We need the window over a tuner's glowing display. It should hide the works when the set is off and let the characters through when it's on.

Take the middle of the opening and the panel's front face as datum. The panel is 2 mm thick; its opening is 190.5 × 30.5 mm with 2 mm corners. The panel's back is flat from 8.6 mm below the middle upwards; lower down it bulges to the rear, to a depth of 3.9 mm at the opening's bottom edge. The front isn't flat all round either: a bevel leaves the panel 0.4 mm thick at the opening's top edge, and a hollow is 1.8 mm deep at the bottom edge.

Support ribs end at depth 4 mm: along the top edge, up both sides, and along 70 mm of the bottom edge, centred 11 mm left of the middle. The display glass is at 12 mm and must never be touched. Nearer still, the mouldings of the keys below the window reach up behind its lower half and come forward to 5.6 mm. Other controls begin 103 mm to either side, and the panel's top flange is 25 mm above.

A thumb may push with 30 N. Living-room use; 30,000 a year.

Smoked acrylic is dark over an unlit display and clear enough over a lit one. It is injection moulded in a polished tool.

The body is 190 × 30 mm, which leaves 0.25 mm all round, and ends 0.5 mm ahead of the datum face with a 0.8 mm chamfer. A pocket in the back leaves a face 2.5 mm thick and a rim 2 mm wide that reaches back to the ribs at 4 mm. Across the 28 mm between rim middles, a strip as wide as its span sees (30 · 28 / 4) / (28 · 2.5² / 6) = 7 MPa under the thumb, against a strength of about 60. Beside the short bottom rib it is higher, and to be tested. The same test must show whether the unsupported edge there bends by the 1.6 mm that part the rim from the keys' mouldings.

A flange 2 mm thick fills the space between panel and ribs, so the window needs no fastener. It stands out 2.5 mm at the top and sides, and stops 7.5 mm below the middle, before the panel starts to bulge. The bottom edge has none. The gate can sit on this flange, out of sight. The pocket's walls and the flange's edges have the body's draft of 0.6°, which is 0.02 mm over their 2 mm: acrylic shrinks onto the pocket's core, and straight walls would scrape along it as the window is ejected.

CAD program (FreeCAD, mm):

```python
"""Window. About its middle, z toward the user from the panel's face."""

import math

import FreeCAD as App
import Part
from FreeCAD import Vector

WALL, DRAFT = 2, 0.6  # wall of panel, rim and flange; draft in degrees
OPENING_R = 2
WINDOW_W, WINDOW_H = 190, 30
WINDOW_FACE, WINDOW_PLAY = -0.5, 0.25
WINDOW_FLANGE = 2.5


def drafted_plate(w, h, r, height, y=0):
    """Plate with round corners from the back of the window, narrowing toward the user."""
    d = height * math.tan(math.radians(DRAFT))
    cx, cy = w / 2 - r, h / 2 - r  # centres of the corners
    across = Part.makePolygon([
        Vector(-w / 2, -cy, 0),
        Vector(w / 2, -cy, 0),
        Vector(w / 2 - d, -cy, height),
        Vector(-w / 2 + d, -cy, height),
        Vector(-w / 2, -cy, 0),
    ])
    along = Part.makePolygon([
        Vector(-cx, -h / 2, 0),
        Vector(-cx, h / 2, 0),
        Vector(-cx, h / 2 - d, height),
        Vector(-cx, -h / 2 + d, height),
        Vector(-cx, -h / 2, 0),
    ])
    parts = [
        Part.Face(across).extrude(Vector(0, 2 * cy, 0)),
        Part.Face(along).extrude(Vector(2 * cx, 0, 0)),
    ]
    for angle, px, py in ((0, cx, cy), (90, -cx, cy), (180, -cx, -cy), (270, cx, -cy)):
        corner = Part.makeCone(r, r - d, height, Vector(0, 0, 0), Vector(0, 0, 1), 90)
        corner.rotate(Vector(0, 0, 0), Vector(0, 0, 1), angle)
        corner.translate(Vector(px, py, 0))
        parts.append(corner)
    plate = parts[0].multiFuse(parts[1:]).removeSplitter().Solids[0]
    plate.translate(Vector(0, y, -2 * WALL))
    return plate


window = drafted_plate(WINDOW_W, WINDOW_H, OPENING_R - WINDOW_PLAY, 2 * WALL - WINDOW_FACE)
front = max(window.Faces, key=lambda f: f.CenterOfMass.z)
window = window.makeChamfer(0.8, front.Edges)

# flange behind the flat of the panel
flange_h = WINDOW_H - 5
flange = drafted_plate(
    WINDOW_W + 2 * WINDOW_FLANGE, flange_h, 1, WALL, y=WINDOW_H / 2 + WINDOW_FLANGE - flange_h / 2
)

# widest at the back, where the core leaves
recess = drafted_plate(WINDOW_W - 2 * WALL, WINDOW_H - 2 * WALL, 1, WALL)

result = window.fuse(flange).cut(recess).removeSplitter()
Part.show(result)
```
